Between the leading edge and the aileron of a drone's outer wing, the 0.5 mm plastic skins need something to hold their shape; this part does so midway along the aileron, square to its hinge. Measured forward from the hinge axis, a web's front face stands at 12 mm, a 20 mm carbon tube crosses at 122 mm, and the leading edge lies at 244 mm. The tube runs 6.7° off square to the part, with its centre 19 mm above the underside. Outside the skins the wing is 41 mm deep at the tube and 23 mm at the web. Two 2 mm leads to the wing tip cross the part about 85 mm ahead of the hinge axis and 20 mm above the underside. The next supports are about 100 mm away on each side, so at 3 g some 28 N of lift comes in here. One per wing makes 120 a year. Keep it light; damp gets in.

With 28 N to carry, weight matters more than strength, and the outline is flat. I cut it by laser from 2 mm plywood and varnish it against damp.

The edge follows the inside of both skins with 0.15 mm left for glue, and the rear end stops 0.1 mm short of the web, to which it is bonded. Because the tube crosses at an angle, its hole is about 20.6 mm, enough for the slant through 2 mm of wood.

Four windows take out weight, two ahead of the tube and two behind; the leads pass through the one just behind the tube. At least 5 mm of wood stays along each skin, and 8 mm posts stand between the windows and beside the tube, where the lift passes into it. The part is flat and even, so turned over it fits the other wing.

The part in FreeCAD (millimetres):

```python
"""Tip rib 3. The origin lies on the hinge axis, 7 mm above the wing's underside; x runs aft and y up."""

import math
import FreeCAD as App
import Part
from FreeCAD import Vector

X = Vector(1, 0, 0)
SIDES = (1, -1)  # upper, lower
BOND = 0.15
CHORD = 430
INCIDENCE = 2
SKIN = 0.5
EDGE_GAP = 0.1
RIB = 3
LIGHT_RIB = 2
FLAT = math.tan(math.radians(INCIDENCE))
WING_FOIL = {1: ((0, 0), (0, 0.045), (0.13, 0.125), (0.4, 0.6 * 0.21), (0.72, 0.28 * 0.21)),
             -1: ((0, 0), (0, 0.018), (0.03, 0.03), (0.09, 0.91 * FLAT), (0.2, 0.8 * FLAT))}
OUTER = 1740
TIP_BACK = 15
TIP_CHORD = 250
CURVE = (380, 1030)  # between these the outer panel's edges sweep round into its taper
HINGE = (CURVE[1], 1655, 0.76)  # from, to, share of the chord
HINGE_HIGH = 7
WEB_Y = -10.5
TIP_SPAR = (130, 11, 20, 1)
BAY_RIB_X = (120, 220, 320, 425, 530)  # along the hinge
RIB_POST, RIB_FLANGE, RIB_WINDOW = 8, 5, 62


def plate(face, thick):
    """A flat piece, centred on its own XY plane."""
    up = Vector(0, 0, thick / 2)
    return face.extrude(up).fuse(face.extrude(-up)).removeSplitter()


def station(x):
    """Leading edge and chord at x."""
    start, end = CURVE
    taper = ((min(max(x, start), end) - start) ** 2 / (2 * (end - start)) + max(x - end, 0)) / (OUTER - (start + end) / 2)
    return TIP_BACK * taper, CHORD - (CHORD - TIP_CHORD) * taper


def contour(face, x, inset=0):
    """Points of the upper (1) or lower (-1) side from the leading to the trailing edge."""
    (lead, chord), edge = station(x), SKIN + EDGE_GAP
    poles = [Vector(x, lead + u * chord, face * (h * chord + edge * bool(h))) for u, h in WING_FOIL[face]]
    spots = []
    for t in (k / 16 for k in range(17)):
        row = poles
        while len(row) > 2:
            row = [a + (b - a) * t for a, b in zip(row, row[1:])]
        way = (row[1] - row[0]).normalize()
        spots.append(row[0] + (row[1] - row[0]) * t + way.cross(X) * (face * inset))
    return [*spots, Vector(x, lead + chord, face * (edge - inset / way.y))]


def height(spots, y):
    a, b = next((a, b) for a, b in zip(spots, spots[1:]) if y <= b.y)
    return a.z + (b.z - a.z) * (y - a.y) / (b.y - a.y)


def side_edges(spots):
    curve = Part.BSplineCurve()
    curve.interpolate(Points=spots[:-1], Parameters=[float(i) for i in range(len(spots) - 1)])
    return [curve.toShape(), Part.makeLine(spots[-2], spots[-1])]


def ending(spots, y):
    """A contour that stops at y."""
    if y > spots[-2].y + 0.5:
        return [*spots[:-1], spots[-2] + (spots[-1] - spots[-2]) * ((y - spots[-2].y) / (spots[-1].y - spots[-2].y))]
    return [*(p for p in spots if p.y < y - 0.5), Vector(spots[0].x, y, height(spots, y))]


def foil_wire(upper, lower):
    return Part.Wire([*side_edges(upper), Part.makeLine(upper[-1], lower[-1]), *reversed(side_edges(lower))])


def hinge():
    """The hinge's frame in its panel: x along the hinge, z up from the flat rear part of the underside."""
    start, end, share = HINGE
    a, b = (ending(contour(-1, x), station(x)[0] + share * station(x)[1])[-1] for x in (start, end))
    along = (b - a).normalize()
    up = along.cross(contour(-1, start)[-1] - a).normalize()
    return App.Placement(a + up * HINGE_HIGH, App.Rotation(along, up.cross(along), up, "ZXY"))


def rib_frame(x):
    return App.Placement(Vector(x, 0, 0), App.Rotation(Vector(0, 1, 0), Vector(0, 0, 1), Vector(1, 0, 0), "ZXY"))


def rib_plate(frame, end, spars, thick, open_to):
    """The room inside the skins in the plane of a rib, up to end, less spar holes and a row of windows as far as open_to."""
    normal, sides = frame.Rotation.multVec(Vector(0, 0, 1)), []

    def pierce(plane, a, b):
        to_local = plane.inverse()
        a, b = to_local.multVec(a), to_local.multVec(b)
        at = a + (b - a) * (a.z / (a.z - b.z))
        return Vector(0, at.x, at.y)

    top_plane = App.Placement(frame.Base + normal * (thick / 2), frame.Rotation)
    for face in SIDES:
        near, far = (contour(face, frame.Base.x + step, SKIN + BOND) for step in (0, 2))
        sides.append(ending([pierce(top_plane, a, b) for a, b in zip(near, far)], end))
    stops, skew = [sides[0][0].y + 18], abs(normal.x)
    outline = foil_wire(*([Vector(p.y, p.z, 0) for p in side] for side in sides))
    holes = []
    for y, z, d, _ in spars:
        at = pierce(frame, Vector(0, y, z), Vector(1, y, z))
        stops += [at.y - d / 2 - RIB_POST, at.y + d / 2 + RIB_POST]
        radius = (d + thick * abs(normal.y)) / 2 / skew + 0.1
        holes.append(Part.makeCylinder(radius, thick, Vector(at.y, at.z, -thick / 2)))
    for start, stop in zip(stops[::2], [*stops[1::2], open_to]):
        if stop - start < 2 * RIB_POST:
            continue
        count = math.ceil((stop - start) / RIB_WINDOW)
        wide = (stop - start + RIB_POST) / count - RIB_POST
        for y in (start + k * (wide + RIB_POST) for k in range(count)):
            top, low = (face * min(face * height(side, at) - RIB_FLANGE for at in (y, y + wide)) for face, side in zip(SIDES, sides))
            window = Part.makeBox(wide, top - low, thick, Vector(y, low, -thick / 2))
            corners = [e for e in window.Edges if e.BoundBox.ZLength > thick / 2]
            holes.append(window.makeFillet(min(6, (top - low) / 2 - 0.5), corners))
    return plate(Part.Face(outline), thick).cut(holes)


def bay_rib_frame(k):
    return hinge() * rib_frame(BAY_RIB_X[k])


k = 2
spars = [TIP_SPAR]

end = WEB_Y - RIB / 2 - 0.1

result = rib_plate(bay_rib_frame(k), end, spars, LIGHT_RIB, end - RIB_POST)
Part.show(result)
```
